Please design the floor of a sealed robot hull, 200 x 554 mm. Datum: centre of its top face, x to the left, y to the rear. The ground is 20 mm below; keep 14 mm clear.

- Walls, 20 thick and flush with the edge: M4 at x ±91, y 0, ±82, ±164, ±246, and at y ±268, x 0, ±72. A 2.5 mm seal cord runs 16 mm inside the edge.
- Motor brackets: M4 at x 65, y -166.2, -144.2, -122.2, and x -65, y -109.9, -87.9, -65.9.
- Controllers: M4 at (20, -30), (-28, -2), (20, -81), (-28, -53).
- Two battery packs, 132 x 68, pass up at y 63.2 and 134.8.
- Their door, 154 x 168 x 4 on a gasket squeezed to 0.8, ends flush below: M4 at x ±71.5, y 27, 75, 123, 171, and x ±24, y 20.5, 177.5.
- Battery box, seated 8 mm up: M4 at x ±50, y 20.5, 177.5.

40 a year.

Ground clearance wants a thin floor, so most of it is 4 mm, enough to sink an M4 countersunk head. But the flush door and its gasket take 4.8 mm, more than the whole plate. Round the battery opening I therefore leave a coaming 8 mm proud, which is also the battery box's seat. Above the door's recess 7.2 mm remains for the M4 threads.

The plate is routed from 12 mm 6061, which gives floor and coaming in one piece with no joint to seal.

The packs get two wells of 132.6 x 68.6 mm, 0.3 mm clear all round, with a 3 mm bar between. A 1 mm chamfer at the mouths leads the packs in. The door has 0.3 mm of play too.

The cord's groove is 3.3 wide and 1.9 deep, so it squeezes the cord and leaves 2.1 mm under it. The wall screws lie outside the cord. The others pass inside it and need sealing heads.

CAD program (build123d, mm):

```python
"""Belly plate."""

import math
from build123d import *

HULL_W, HULL_L = 200, 554
AXLE_Y, AXLE_Z = 211.3, 72  # the wheelbase suits chains of whole links
BELLY_T = 4
SCREW_IN, CORD_IN, CORD_W, CORD_DEEP = 9, 16, 3.3, 1.9  # groove for a 2.5 cord
SIDE_ROW, END_ROW = [82 * k for k in range(-3, 4)], [-72, 0, 72]
RIM_SCREWS = [(s * (HULL_W / 2 - SCREW_IN), y) for s in (1, -1) for y in SIDE_ROW]
RIM_SCREWS += [(x, s * (HULL_L / 2 - SCREW_IN)) for s in (1, -1) for x in END_ROW]
SQUEEZED = 0.8
BAY_Y = 99
PACK = (132, 68, 58)
DOOR_T = 4
GASKET_T = 1
PACK_PLAY, DIVIDER, COAMING, COAMING_H, DOOR, DOOR_PLAY = 0.3, 3, (159, 173), 8, (154, 168), 0.3
WELL = (PACK[0] + 2 * PACK_PLAY, PACK[1] + 2 * PACK_PLAY)
WELLS = [(0, s * (WELL[1] + DIVIDER) / 2) for s in (-1, 1)]
PACK_Z = DOOR_T + SQUEEZED * GASKET_T - BELLY_T
BAY_ROW = 78.5
DOOR_END_SCREWS, BOX_SCREWS = ([(s * x, k * BAY_ROW) for s in (1, -1) for k in (1, -1)] for x in (24, 50))
DOOR_SCREWS = [(s * 71.5, y) for s in (1, -1) for y in (-72, -24, 24, 72)] + DOOR_END_SCREWS
UNIT_SCREWS = [(-14, -24), (14, 24)]
CONTROLLER_AT = [(-4, -16), (-4, -67)]
CONTROLLER_SCREWS = [(at[0] - y, at[1] + x) for at in CONTROLLER_AT for x, y in UNIT_SCREWS]
DRIVE_Z = 63
DRIVE_FACE = 61
BRACKET_T = 8
BRACKET_SCREWS = (-22, 0, 22)
CHAIN_PITCH = 8
SPROCKET_TEETH = 19
SHORT_LINKS, CHAIN_SLACK = (36, 50), 0.3  # left and right; each motor stands this much nearer the front axle than a taut chain would hold it
DRIVE_Y = [round(math.sqrt((CHAIN_PITCH * (n - SPROCKET_TEETH) / 2 - CHAIN_SLACK) ** 2 - (AXLE_Z - DRIVE_Z) ** 2) - AXLE_Y, 1) for n in SHORT_LINKS]
CLEAR = {3: 3.4, 4: 4.5, 5: 5.5, 6: 6.6}
DOWN = (Align.CENTER, Align.CENTER, Align.MAX)


def above(z):
    return Plane.XY.offset(z)


def below(z):
    """A face that looks down; y runs the other way on it."""
    return Plane((0, 0, z), (1, 0, 0), (0, 0, -1))


def flipped(spots):
    return [(x, -y) for x, y in spots]


def shifted(spots, by):
    return [(x + by[0], y + by[1]) for x, y in spots]


def drill(face, spots, d, depth):
    with Locations(face), Locations(*spots):
        Cylinder(d / 2, depth, align=DOWN, mode=Mode.SUBTRACT)


def countersink(face, spots, size, depth):
    """Clearance holes for ISO 10642 heads."""
    drill(face, spots, CLEAR[size], depth)
    with Locations(face), Locations(*spots):
        Cone(size / 2, 1.12 * size, 0.62 * size, align=DOWN, mode=Mode.SUBTRACT)


def cord_outline(width):
    with BuildSketch() as outline:
        for grow, mode in ((width, Mode.ADD), (-width, Mode.SUBTRACT)):
            RectangleRounded(HULL_W - 2 * CORD_IN + grow, HULL_L - 2 * CORD_IN + grow, 6 + grow / 2, mode=mode)
    return outline.sketch


BRACKET_SPOTS = [(s * (DRIVE_FACE + BRACKET_T / 2), y + dy) for s, y in zip((1, -1), DRIVE_Y) for dy in BRACKET_SCREWS]

with BuildPart() as part:
    with BuildSketch():
        RectangleRounded(HULL_W, HULL_L, 5)
    extrude(amount=-BELLY_T)
    fillet(part.edges().group_by(Axis.Z)[0], 3)
    with BuildSketch(), Locations((0, BAY_Y)):
        RectangleRounded(*COAMING, 10)
    extrude(amount=COAMING_H)
    with BuildSketch(above(PACK_Z)), Locations((0, BAY_Y)):
        RectangleRounded(DOOR[0] + 2 * DOOR_PLAY, DOOR[1] + 2 * DOOR_PLAY, 8)
    extrude(amount=-2 * BELLY_T, mode=Mode.SUBTRACT)
    with BuildSketch(), Locations(*shifted(WELLS, (0, BAY_Y))):
        RectangleRounded(*WELL, 7)
    extrude(amount=COAMING_H, mode=Mode.SUBTRACT)
    sill = part.faces().filter_by(Plane.XY).filter_by_position(Axis.Z, PACK_Z - 0.1, PACK_Z + 0.1)[0]
    chamfer([edge for mouth in sill.inner_wires() for edge in mouth.edges()], 1)
    extrude(cord_outline(CORD_W), -CORD_DEEP, mode=Mode.SUBTRACT)
    screws = RIM_SCREWS + BRACKET_SPOTS + CONTROLLER_SCREWS
    countersink(below(-BELLY_T), flipped(screws), 4, BELLY_T)
    drill(above(COAMING_H), shifted(DOOR_SCREWS + BOX_SCREWS, (0, BAY_Y)), 4, COAMING_H)

result = part.part
```
